- One hoop makes the left and right legs of a drone's undercarriage, in one plane. Datum: the middle of its level top, on the tube's axis.
- Two beams under the hub hold the top in 13 mm half-round saddles, 66.4 mm to each side, each with an M4 screw from outside, square to the plane.
- Each leg ends in a printed socket of 13.2 mm bore, whose floor is 8 mm from the skid's axis. That axis lies 316 mm out and 274 mm down. An M3 bolt crosses the leg 19 mm from it.
- Another 13.2 mm socket, 20 mm long, is pinned on each leg with a 3 mm cross pin, 228.7 mm out and 78 mm down.
- A 3 g landing pushes each skid end of the hoop up with 46 N.
- Grass, grit and knocks. 200 a year.

Landing bends the hoop most at the beams: 46 N × 0.25 m = 11.5 N m. A 13 mm tube with a 1 mm wall has 101 mm³ there, after its screw holes, so it sees 114 MPa. 6061-T6 yields near 275.

I bend it from one length, so there is no joint at the knees. The two leg points fix the slope at 24° from upright and so a bend of 66°. A radius of 56 mm keeps the bend clear of both the beams and the pinned sockets. It stretches the outer wall by 6.5 / 56 = 12 %, about the limit for T6, so first bends must be checked for cracks; bending softer tube and ageing it is the fallback.

All holes run square to the hoop's plane, where bending strains the wall least. At each beam the outer wall has a 6.1 mm hole and the inner one 4.5 mm. A sleeve passes the first and stands on the second, so the screw can't crush the tube.

CAD program (FreeCAD, mm):

```python
"""Leg hoop."""

import math
import FreeCAD as App
import Part
from FreeCAD import Vector


def sin(degrees):
    return math.sin(math.radians(degrees))


def cos(degrees):
    return math.cos(math.radians(degrees))


M3_CLEAR = 3.4
M4_CLEAR = 4.5
CROSS_PIN_D = 3
SLEEVE_HOLE = 6.1
CLAMP_BOLTS = 32
ROOT_CLAMPS = (55, 105)
BALL_D = 28
SKID_X = 316
SKID_Z = BALL_D / 2
HOOP_Z = 288
HOOP_D = 13
HOOP_WALL = 1
HOOP_BEND = 56
SPLAY = 24
LEG_END = 8
LEG_RUN = (HOOP_Z - SKID_Z) / cos(SPLAY)
HOOP_CORNER_X = SKID_X - LEG_RUN * sin(SPLAY)
TEE_BOLT_Z = 19
BEARER_X = ROOT_CLAMPS[1] * cos(60) + CLAMP_BOLTS / 2 * sin(60)
STRUT_Z = 210
STRUT_RUN = (STRUT_Z - SKID_Z) / cos(SPLAY)

end_x, end_z = SKID_X - LEG_END * sin(SPLAY), SKID_Z - HOOP_Z + LEG_END * cos(SPLAY)

# centre line: two splayed legs, bent into a level top
turn = 90 - SPLAY
bend_x = HOOP_CORNER_X - HOOP_BEND * math.tan(math.radians(turn / 2))


def bend_point(side, angle):
    """Point on a bend, by its angle from the top."""
    return Vector(side * (bend_x + HOOP_BEND * sin(angle)), 0, HOOP_BEND * (cos(angle) - 1))


left = [bend_point(-1, a) for a in (turn, turn / 2, 0)]
right = [bend_point(1, a) for a in (0, turn / 2, turn)]
path = Part.Wire([
    Part.LineSegment(Vector(-end_x, 0, end_z), left[0]).toShape(),
    Part.Arc(*left).toShape(),
    Part.LineSegment(left[2], right[0]).toShape(),
    Part.Arc(*right).toShape(),
    Part.LineSegment(right[2], Vector(end_x, 0, end_z)).toShape(),
])


def sweep_circle(radius):
    profile = Part.Wire([Part.makeCircle(radius)])
    # the seam runs at 45 degrees, clear of the holes
    profile.Placement = App.Placement(
        Vector(-end_x, 0, end_z),
        App.Rotation(Vector(0, 1, 0), SPLAY) * App.Rotation(Vector(0, 0, 1), 45),
    )
    return path.makePipeShell([profile], True, False)


hoop = sweep_circle(HOOP_D / 2).cut(sweep_circle(HOOP_D / 2 - HOOP_WALL))

holes = []
for d, side in ((SLEEVE_HOLE, -1), (M4_CLEAR, 1)):  # level, where a landing doesn't strain the tube
    for s in (-1, 1):
        holes.append(Part.makeCylinder(d / 2, HOOP_D, Vector(s * BEARER_X, 0, 0), Vector(0, side, 0)))
for run, d in ((TEE_BOLT_Z, M3_CLEAR), (STRUT_RUN, CROSS_PIN_D)):
    for s in (-1, 1):
        base = Vector(s * (SKID_X - run * sin(SPLAY)), -HOOP_D, SKID_Z - HOOP_Z + run * cos(SPLAY))
        holes.append(Part.makeCylinder(d / 2, 2 * HOOP_D, base, Vector(0, 1, 0)))
for hole in holes:
    hoop = hoop.cut(hole)

result = hoop
Part.show(result)
```
